A cover is needed for the encoder on the back of a 2 kW robot motor, to keep out dust and splashes and to carry the encoder's plug. It sits on a 1 mm gasket on the motor's rear face, an octagon 124 mm across its flats; in the middle of that face the encoder is 66 mm across and 12.5 mm high, or 15.5 mm over its screws' heads, with a lead that has to bend up to an M12 × 1 plug pointing sideways, whose lock nut inside is 16 mm across flats. The face has M4 threads for the cover: seen from behind and counted anticlockwise from the plug, four start at 67.5° on a 119 mm circle and four at 45° on an 86 mm circle, each set 90° apart. Nothing may stand more than 50 mm above the face or outside the octagon except the plug, electronics lie beneath, and the number is 4,500 a year.

It carries no load beyond its plug, and 4,500 a year justify a mould. I choose PC-ABS of class V0: tough against knocks, and self-extinguishing over electronics.

A low rim, 122 mm across and 10 mm high, covers the rear face. From it a dome of 76 mm rises to 44 mm, which clears the encoder and gives its lead room to bend. The walls are 2.5 mm thick, with 3° of draft.

The plug's hole, 12.2 mm, is drilled square to the dome's wall, 30 mm above the motor's face, so the nut lies well above the encoder. Drilling it saves a slide in the mould.

Four M4 screws near the rim's edge and four at the dome's foot press the gasket evenly. Each sits in a moulded boss with a sunk head. Pairs of small ribs stand on the dome's slanted sides.

The model, in CadQuery:

```python
"""Small motor cap. The motor's rear face is z = 196, and the cap's underside, on the gasket, is z = 197."""

import math
import cadquery as cq

BODY = 124  # across the flats
END = 196  # of the rear housing
DOME = (72, 240)  # 4 less than across the flats at its foot, top
TIE_CIRCLE = 119
CAP_WALL, CAP_HEIGHT, CAP_DRAFT = 2.5, 10, 3
SIGNAL_THREAD = (12, 1)
GASKET = 1


def polar(radius, angle):
    return radius * math.cos(math.radians(angle)), radius * math.sin(math.radians(angle))


def ring(d, count, start=0):
    return [polar(d / 2, start + 360 * k / count) for k in range(count)]


def octagon(flats, radius):
    points = ring(flats / math.cos(math.pi / 8), 8, 22.5)
    return cq.Sketch().polygon([*points, points[0]]).vertices().fillet(radius)


def barrel(profile):
    """Revolves a profile (radius, height) about the z axis."""
    return cq.Workplane("XZ").polyline(profile).close().revolve(360, (0, 0, 0), (0, 1, 0))


def cap_body(wall=0):
    """The encoder cap's outside, or with a wall its inside."""
    rim = cq.Workplane("XY", origin=(0, 0, END))
    foot = rim.placeSketch(octagon(BODY - 2 - 2 * wall, 8 - wall)).extrude(CAP_HEIGHT - wall, taper=CAP_DRAFT)
    dome = rim.placeSketch(octagon(DOME[0] + 4 - 2 * wall, 6 - wall / 2)).extrude(DOME[1] - END - wall, taper=CAP_DRAFT)
    return foot.union(dome)


cap = cap_body().cut(cap_body(CAP_WALL))

cap_screws = ring(TIE_CIRCLE, 4, 67.5)
dome_screws = ring(DOME[0] + 14, 4, 45)
seat = CAP_HEIGHT - 4
screw_hole = barrel([(0, -1), (2.25, -1), (2.4, seat), (3.8, seat), (4, CAP_HEIGHT + 1), (0, CAP_HEIGHT + 1)])
for x, y in cap_screws + dome_screws:
    radius = min(BODY / 2 - max(abs(x), abs(y)) - 2.2, 7.2)
    boss = barrel([(0, 0), (radius, 0), (radius + 0.2, CAP_HEIGHT - 1), (0, CAP_HEIGHT - 1)])
    cap = cap.union(boss.translate((x, y, END))).cut(screw_hole.translate((x, y, END)))

# A pair of ribs on each slanted side of the dome
for y in (-8, 8):
    rib = (
        cq.Workplane("XY", origin=(0, 0, END + CAP_HEIGHT - 1))
        .center(DOME[0] / 2 + 4.4, y)
        .rect(9.2, 3)
        .extrude(20, taper=1)
    )
    for a in (45, 135, 225, 315):
        cap = cap.union(rib.rotate((0, 0, 0), (0, 0, 1), a))

# Room for the gasket
cap = cap.cut(cq.Workplane("XY", origin=(0, 0, END)).rect(BODY + 10, BODY + 10).extrude(GASKET))

# Encoder plug hole, square to the drafted wall of the dome
rise = DOME[1] - END - 14
out, up = polar(1, CAP_DRAFT)
wall_face = cq.Plane(
    origin=(DOME[0] / 2 + 2 - rise * up, 0, END + rise * out),
    xDir=(0, 1, 0),
    normal=(out, 0, up),
)
plug_hole = cq.Workplane(wall_face).workplane(offset=1).circle((SIGNAL_THREAD[0] + 0.2) / 2).extrude(-6)

result = cap.cut(plug_hole)
```
